- Holds an emergency stop button and a reset button beside a post of a mobile robot's rack, about 1 m above the floor.
- Datum: centre line of the post's slot, on its outer face; x away from the post.
- Post: 38 mm wide slotted profile, with M8 slot nuts 20 mm long.
- Both buttons fit 22.5 mm holes (IEC 60947-5-1). The stop button's collar is 56 mm across, the reset button 29 mm.
- They share one contact box behind the plate, 88 x 44 mm, with the buttons 48 mm apart and centred on it. It must clear the post.
- A hurried hand hits either button with 250 N.
- Indoors; 1,000 a year.

Someone will strike these buttons hard, and the plate must not give or turn. It is a flat piece of 6 mm aluminium 6061-T6, 142 x 62 mm, laser cut with 8 mm corners.

The stop button is nearer the post, at 52 mm, where a blow bends the plate less. There the contact box begins 32 mm from the slot and clears the post by 13 mm. The reset button follows at 100 mm, as the box demands, with 5.5 mm between it and the collar.

The worst blow is on the reset button. At the post's edge it bends the full 62 mm of width with 250 N x 81 mm = 20 N m, or 54 MPa. Across the stop button's hole, where 39.5 mm remain, it is 51 MPa.

Two 9 mm holes, 38 mm apart in the line of the slot, leave room for the two nuts and keep the plate from turning. The height of 62 mm leaves 3 mm around the collar.

The model, in build123d:

```python
"""Stop plate. The origin is on the post's slot."""

from build123d import *

WINDOW_R = 8
CLEAR = {3: 3.4, 4: 4.5, 5: 5.5, 6: 6.6, 8: 9}  # ISO 273 medium
PROFILE = 38
GUSSET_T = 6
STOP_OFFSET = 52
RESET_PITCH = 48
STOP_PLATE = (142, 62)
STOP_HOLE = 22.5
STOP_SCREWS = [(0, i * PROFILE / 2) for i in (-1, 1)]

with BuildPart() as part:
    with BuildSketch():
        with Locations((-PROFILE / 2, 0)):
            RectangleRounded(*STOP_PLATE, WINDOW_R, align=(Align.MIN, Align.CENTER))
    extrude(amount=GUSSET_T)
    with Locations(*STOP_SCREWS):
        Hole(CLEAR[8] / 2)
    with Locations((STOP_OFFSET, 0), (STOP_OFFSET + RESET_PITCH, 0)):
        Hole(STOP_HOLE / 2)

result = part.part
```
